The elbow of a robot arm is open at the back, for fitting a motor and cables, and needs a removable lid. Measure from the centre of the opening's flat rim. The rim is about 116 × 142 mm outside, with 16 mm corners, and 4.5 mm wide, more round the threads.
- Four M3 threads, 6.5 mm deep, on a 96 × 116 mm rectangle.
- A 1 mm foam seal on the rim is squeezed to 0.7 mm.
- The motor's end, 35 mm across, stands 10 mm out of the opening, 26 mm to one side and 45 mm up.
- A moving loop of cable bulges out by up to 18 mm.
- The elbow turns inside a fork 126 mm wide. Its axis runs across, 56 mm in front of the rim and 10 mm below centre, and nothing may come further than 115 mm from it.
- Dust, wiping and the odd knock.
- 2,000 a year, in the arm's white.

Motor and cable loop both stand out of the opening, so a flat plate will not close it. I mould a shallow dome in white ABS with a 2.5 mm wall.

It is 115 × 137 mm at the rim, which leaves more than 5 mm to the fork on each side, and 24 mm deep. That gives 21.5 mm inside for the 18 mm loop. The sides lean in by 10° and the top edge is rounded to 12 mm. This frees the part from its mould and keeps its corners about 106 mm from the elbow axis.

The four screws sit in scallops at the corners, their heads 3.2 mm above the casting's rim. Under each, a 0.7 mm pad passes the foam and bears on the casting, which fixes the squeeze. A small flat on the lower edge gives the gate a clean place to be clipped off.

CAD program (build123d, mm):

```python
"""Elbow cover. z = 0 is its edge, 0.7 mm out from the casting's rim; z points out of the opening, and y up."""

import math
from collections import namedtuple
from functools import cache
from build123d import *

DRAFT = 2
COVER_WALL, COVER_DRAFT, SEAM = 2.5, 3, 0.6
GATE_WIDTH = 8
GATE_LAND = 1.3
GASKET_GAP = 0.7
CLEARANCE = {3: 3.4, 4: 4.5, 5: 5.5, 6: 6.6, 8: 9}
CAP_HEAD = {3: (5.5, 2.5), 4: (7, 3), 5: (8.5, 4), 6: (10, 5), 8: (13, 6)}  # ISO 4762: head, key
EDGE_R = 16
ELBOW_COVER = (115, 137, 24)
ELBOW_COVER_PITCH = (96, 116)


def up(z):
    return Pos(0, 0, z)


def spots(place, points):
    return [place * Pos(u, v) for u, v in points]


def grid(place, across, along):
    return spots(place, [(u * across / 2, v * along / 2) for u in ((-1, 1) if across else (0,)) for v in ((-1, 1) if along else (0,))])


HERE = Location()
SLOPE = math.tan(math.radians(DRAFT))


def prism(place, outline, low, high, mode=Mode.ADD, taper=0):
    """An outline extruded along z of the place, in the part that is being built."""
    extrude(place * up(low) * outline, high - low, dir=Plane(place).z_dir, taper=taper, mode=mode)


def turned(profile):
    """A solid of revolution through (diameter, height) points."""
    with BuildPart() as solid:
        with BuildSketch(Plane.XZ):
            Polygon(*[(d / 2, z) for d, z in profile], align=None)
        revolve(axis=Axis.Z)
    return solid.part


def oblong(width, height, radius, u=0, v=0):
    with BuildSketch() as outline:
        with Locations((u, v)):
            RectangleRounded(width, height, radius)
    return outline.sketch


def disc(d):
    with BuildSketch() as outline:
        Circle(d / 2)
    return outline.sketch


def slot(length, width, u=0, v=0, turn=0):
    with BuildSketch() as outline:
        with Locations((u, v)):
            SlotCenterToCenter(length, width, rotation=turn)
    return outline.sketch


def zone(seam, sink=0, inset=0, taper=COVER_DRAFT):
    """All that a cover takes of the skin: above its land, and on the +y side of its seam."""
    with BuildPart() as room:
        with BuildSketch(seam * up(-sink)):
            with Locations((0, inset)):
                Rectangle(500, 400, align=(Align.CENTER, Align.MIN))
        extrude(amount=70, taper=taper)
    return room.part


Shell = namedtuple("Shell", "outer room holes land pads", defaults=([],))


def cover_shell(skin, lining, seam, screws, thread, sunk=(), on_posts=False):
    """A cover cut from the skin. Screws at its rim sit in scallops, on posts or on bosses that reach down to the land; the others in cups.
    A pad under each boss passes the gasket, so that the screw clamps solid and the squeeze is set."""
    scallop = CAP_HEAD[thread][0] + 1.2
    height = Plane(seam).to_local_coords(screws[0].position).Z
    with BuildPart() as outer:
        add(skin)
        add(zone(seam, 0, SEAM), mode=Mode.INTERSECT)
        for screw in screws:
            prism(screw, slot(20, scallop, 10), 0, 30, Mode.SUBTRACT, -2)
        for screw in sunk:
            prism(screw, disc(scallop), 0, 10, Mode.SUBTRACT, -2)
    with BuildPart() as room:
        add(lining)
        add(zone(seam, 0, SEAM + COVER_WALL), mode=Mode.INTERSECT)
        for screw in screws:
            prism(screw, slot(20, scallop + 3.4, 10), -COVER_WALL if on_posts else -height - 1, 32, Mode.SUBTRACT, -2)
        for screw in sunk:
            prism(screw, disc(scallop + 3.4), -COVER_WALL, 10, Mode.SUBTRACT, -2)
    low, hole = -height - (0 if on_posts else GASKET_GAP), CLEARANCE[thread]
    pin = turned([(0, low), (hole - low * SLOPE, low), (hole, 0), (0, 0)])
    pads = [] if on_posts else [screw * turned([(0, low), (hole + 2.2, low), (hole + 2.3, -height), (0, -height)]) for screw in screws]
    return Shell(outer.part, room.solids().sort_by(SortBy.VOLUME)[-1], [screw * pin for screw in (*screws, *sunk)], seam, pads)


def with_gate_land(shell, rim):
    """A small flat on a rounded rim, where the gate is clipped off; y of the place points outward."""
    with BuildPart() as outer:
        add(shell.outer)
        prism(rim, oblong(GATE_WIDTH + 1, 1.6, 0.2, 0, -0.8), 0, GATE_LAND)
    return shell._replace(outer=outer.part)


def elbow_dome(wall=0):
    width, height, depth = ELBOW_COVER
    with BuildPart() as dome:
        prism(HERE, oblong(width - 2 * wall, height - 2 * wall, EDGE_R + 1 - wall), -1, depth - wall, taper=10)
        fillet(dome.faces().sort_by(Axis.Z)[-1].edges(), 12 - wall)
    return dome.part


@cache
def elbow_shell():
    screws = [place * Rot(Z=turn) for place, turn in zip(grid(up(COVER_WALL), *ELBOW_COVER_PITCH), (225, 135, -45, 45))]
    shell = cover_shell(elbow_dome(), elbow_dome(COVER_WALL), Pos(0, -100), screws, 3)
    return with_gate_land(shell, Pos(0, shell.outer.bounding_box().min.Y - 0.1) * Rot(Z=180))


shell = elbow_shell()

with BuildPart() as moulding:
    add([shell.outer, *shell.pads])
    add([shell.room, *shell.holes], mode=Mode.SUBTRACT)

result = moulding.part
```
